Each finger of a robot gripper stays parallel because two links of equal length carry it, and this is the one that isn't driven. Its pivots are 55 mm apart and run on 4 mm pins. The base end stands between two walls 32 mm apart, with a short pin reaching 4 mm in from each. A gear 6 mm thick swings through the middle plane there, up to 13 mm past the pivot. At the other end it holds the finger, 23 mm wide, on a pin right through. With the gripper shut, the finger's sides reach 16 mm back from that pin along the link. Finger force pulls along the link with up to 330 N at stall, and the swing is 46.5 degrees. The gripper opens and closes all day without oil. A year's production needs 2,000.

The link only carries pull, but it must keep the finger from leaning sideways. So I make it as wide as the walls allow, 31.8 mm, with a fork at each end. It is milled from 6061-T6 bar and anodised black.

Both forks are 23.2 mm wide, which gives the finger 0.1 mm a side. The base fork is 17 mm deep from its pivot and clears the gear. The finger's fork is 21 mm deep, which keeps its walls straight for 16.5 mm, just past the 16 mm that the shut finger reaches. At 19 mm its corner radii would begin 14.5 mm from the pivot, and the finger's edges would run about 0.15 mm into them just before the gripper is shut. Between the forks a solid web, 17 mm long, ties the four prongs together. The forks' inner corners have a 4.5 mm radius, so a stout cutter can mill them.

Each prong is 4.3 mm thick and 10 mm wide, with a 6 mm reamed hole for a dry-running bronze bush. Beside the holes, 330 N meets 2 x (10 - 6) x 4.3 = 34 mm², about 10 MPa. The bushes see 330 / (2 x 4 x 4) = 10 MPa.

The part in build123d (millimetres):

```python
"""Inner link."""

import math
from collections import namedtuple
from build123d import *

PITCH = {2: 0.4, 2.5: 0.45, 3: 0.5, 4: 0.7, 5: 0.8, 6: 1, 8: 1, 12: 1, 16: 1, 20: 1}
LINK_L = 55
BUSH_D = 6
KNUCKLE_T = 23
INNER_T = 31.8
SIDE_PLAY = 0.2
INNER_R, INNER_SLOTS, FORK_R = 5, (17, 21), 4.5
DOWN = (Align.CENTER, Align.CENTER, Align.MAX)
Holes = namedtuple("Holes", "places d depth kind sink counter", defaults=("drill", 0, None))  # each place's z points out of the metal


def tap_drill(h):
    """Diameter and depth of the hole that is drilled for a thread."""
    return h.d - PITCH[h.d], h.depth + 3 * PITCH[h.d]


def drill(*patterns):
    """Cuts patterns of holes into the part that is being built."""
    for h in patterns:
        with Locations(*h.places):
            with Locations((0, 0, 0.01)):
                Cylinder(h.d / 2, h.depth + 0.01, align=DOWN, mode=Mode.SUBTRACT)
            if h.kind == "tap":
                Cylinder(tap_drill(h)[0] / 2, tap_drill(h)[1], align=DOWN, mode=Mode.SUBTRACT)
            if h.sink:
                with Locations((0, 0, 0.1)):
                    Cone(0, h.sink / 2 + 0.1, h.sink / 2 + 0.1, align=DOWN, mode=Mode.SUBTRACT)
            if h.counter:
                Cylinder(h.counter[0] / 2, h.counter[1], align=DOWN, mode=Mode.SUBTRACT)


def belted(*circles):
    """The outline of a band drawn round circles (x, y, radius), taken anticlockwise."""
    ways = [math.atan2(b[1] - a[1], b[0] - a[0]) - math.acos((a[2] - b[2]) / math.dist(a[:2], b[:2])) for a, b in zip(circles, circles[1:] + circles[:1])]
    on = lambda c, t: (c[0] + c[2] * math.cos(t), c[1] + c[2] * math.sin(t))
    with BuildSketch() as band:
        with BuildLine():
            for i, c in enumerate(circles):
                ThreePointArc(on(c, ways[i - 1]), on(c, ways[i - 1] + (ways[i] - ways[i - 1]) % math.tau / 2), on(c, ways[i]))
                Line(on(c, ways[i]), on(circles[(i + 1) % len(circles)], ways[i]))
        make_face()
    return band.sketch


INNER_HOLES = [Holes([Pos(0, y, INNER_T / 2) for y in (0, LINK_L)], BUSH_D, INNER_T + 1, "ream")]


def inner_link_outline():
    return belted((0, 0, INNER_R), (0, LINK_L, INNER_R))


with BuildPart() as link:
    extrude(inner_link_outline(), INNER_T / 2, both=True)
    for y, length in zip((0, LINK_L), INNER_SLOTS):  # forks that clear the sector and take the finger
        with BuildSketch(Plane.YZ):
            with Locations((y, 0)):
                RectangleRounded(2 * length, KNUCKLE_T + SIDE_PLAY, FORK_R)
        extrude(amount=INNER_R + 1, both=True, mode=Mode.SUBTRACT)
    drill(*INNER_HOLES)

result = link.part
```
